Eight wires reach a generator's voltage regulator through a row of screw terminals on its circuit board. This part holds the terminals and keeps them apart. Heights are from the board's top.

- Terminals: a row at 10 mm pitch. Each is a metal staple, 7 mm wide along the row and 9.4 mm across it, with the underside of its top at 10 mm.
- Its legs are 4 x 0.8 mm, centred 4.3 mm either side of the row's line, with barbs to 4.4 mm wide. They pass down into the board. Above 8.4 mm the staple has its full width.
- A 4.8 mm collar hangs 1.1 mm under each top.
- M4 screws reach down to 4.4 mm; their heads end at 14.6 mm.
- Lugs are 8 mm wide. The 7.6 mm square clamp plates must not turn.
- Up to 510 V between neighbours: at least 7 mm over the surface.
- Liquid resin rises to 4.5 mm, must flow underneath and must not reach the screws.
- Yearly need: 20,000.

Insulation, stiffness and soldering nearby point to PBT-GF30 V0. All recesses run up or down, so a mould that parts at the foot needs no slides.

Nine walls, 1.5 mm thick at the foot and 18.4 mm high, leave 8.5 mm gaps for the lugs. A clamp plate's corners span about 10 mm, so the walls stop it turning. The walls are 16.2 mm wide and reach past the deck. The shortest surface path round their ends is about 8 mm.

The deck's slots are 4.1 x 0.9 mm and 2.8 mm deep. The barbs bite 0.15 mm into each end, and chamfered mouths guide the legs in. A saddle supports the terminal tops at 10 mm.

Each screw's tip lies below the resin level, so it ends in a blind well with its floor at 3.7 mm. Pockets below keep that floor to 1.2 mm. The deck starts 0.5 mm above the board, which lets resin run under it.

The part in CadQuery (millimetres):

```python
"""Barrier body."""

import math
import cadquery as cq

FINE_DRAFT = 0.6
SLOT_PLAY = 0.1
LEAD_IN, LEAD_ANGLE = 0.6, 30  # depth of the slots' chamfered mouths, and their slope from upright
STAND_OFF = 0.5  # lets the resin run under the deck
WAYS = 8
PITCH = 10
BARRIER_T, BARRIER_W, BARRIER_H, BARRIER_R = 1.5, 16.2, 18.4, 2.5
DECK_W, DECK_H = 13.6, 8.4
DECK_T, DECK_WALL, SADDLE_ANGLE = 2.8, 1.2, 76
TERMINAL_T = 0.8
TERMINAL_SPAN = 9.4
TERMINAL_H = 10.8
LEG_W = 4
LEG_PITCH = TERMINAL_SPAN - TERMINAL_T
CLAMP_T = 0.8
SCREW_L = 8
CAPTIVE_BORE = 3.6
SCREW_WASHER = (CAPTIVE_BORE, 6.5, 0.8)
HEAD_Z = TERMINAL_H + CLAMP_T + SCREW_WASHER[2]
WELL_L, WELL_W, WELL_Z = 6.6, 5.2, HEAD_Z - SCREW_L - 0.7  # blind, so that no resin reaches the screw


def make_barrier_body():
    pocket, seat = (PITCH - BARRIER_T - 0.2, DECK_W - 2 * DECK_WALL), TERMINAL_H - TERMINAL_T
    body = (
        cq.Workplane("XY")
        .rarray(PITCH, 1, WAYS + 1, 1)
        .rect(BARRIER_T, BARRIER_W)
        .extrude(BARRIER_H, taper=FINE_DRAFT)
        .faces(">Z")
        .edges("|X")
        .fillet(BARRIER_R)
    )
    deck = (
        cq.Workplane("XY", origin=(0, 0, STAND_OFF))
        .rect(WAYS * PITCH, DECK_W)
        .extrude(DECK_H - STAND_OFF, taper=FINE_DRAFT)
    )
    body = body.union(deck)

    well_pockets = (  # pockets under the wells
        cq.Workplane("XY")
        .rarray(PITCH, 1, WAYS, 1)
        .rect(*pocket)
        .extrude(WELL_Z - DECK_WALL, taper=FINE_DRAFT)
    )
    rib_w = WELL_W + 2 * DECK_WALL - 0.2
    leg_pockets = (  # and round the legs
        cq.Workplane("XY")
        .rarray(PITCH, (pocket[1] + rib_w) / 2, WAYS, 2)
        .rect(pocket[0], (pocket[1] - rib_w) / 2)
        .extrude(DECK_H - DECK_T, taper=FINE_DRAFT)
    )
    slots = (
        cq.Workplane("XY", origin=(0, 0, DECK_H - DECK_T))
        .rarray(PITCH, LEG_PITCH, WAYS, 2)
        .rect(LEG_W + SLOT_PLAY, TERMINAL_T + SLOT_PLAY)
        .extrude(DECK_T)
    )
    flare = 2 * LEAD_IN * math.tan(math.radians(LEAD_ANGLE))
    mouths = (  # mouths of the slots
        cq.Workplane("XY", origin=(0, 0, DECK_H))
        .rarray(PITCH, 1, WAYS, 1)
        .rect(LEG_W + SLOT_PLAY + flare, TERMINAL_SPAN + SLOT_PLAY + flare)
        .extrude(-LEAD_IN, taper=LEAD_ANGLE)
    )
    body = body.cut(well_pockets).cut(leg_pockets).cut(slots).cut(mouths)

    # saddle under the terminals
    saddle_h = seat - DECK_H + LEAD_IN
    foot = (LEG_PITCH - TERMINAL_T - SLOT_PLAY) / 2
    top = foot - saddle_h / math.tan(math.radians(SADDLE_ANGLE))
    saddle = (
        cq.Workplane("YZ")
        .polyline([(-foot, seat - saddle_h), (foot, seat - saddle_h), (top, seat), (-top, seat)])
        .close()
        .extrude(WAYS * PITCH / 2, both=True)
    )
    wells = (
        cq.Workplane("XY", origin=(0, 0, seat))
        .rarray(PITCH, 1, WAYS, 1)
        .rect(WELL_L, WELL_W)
        .extrude(WELL_Z - seat, taper=FINE_DRAFT)
    )
    return body.union(saddle).cut(wells)


result = make_barrier_body()
```
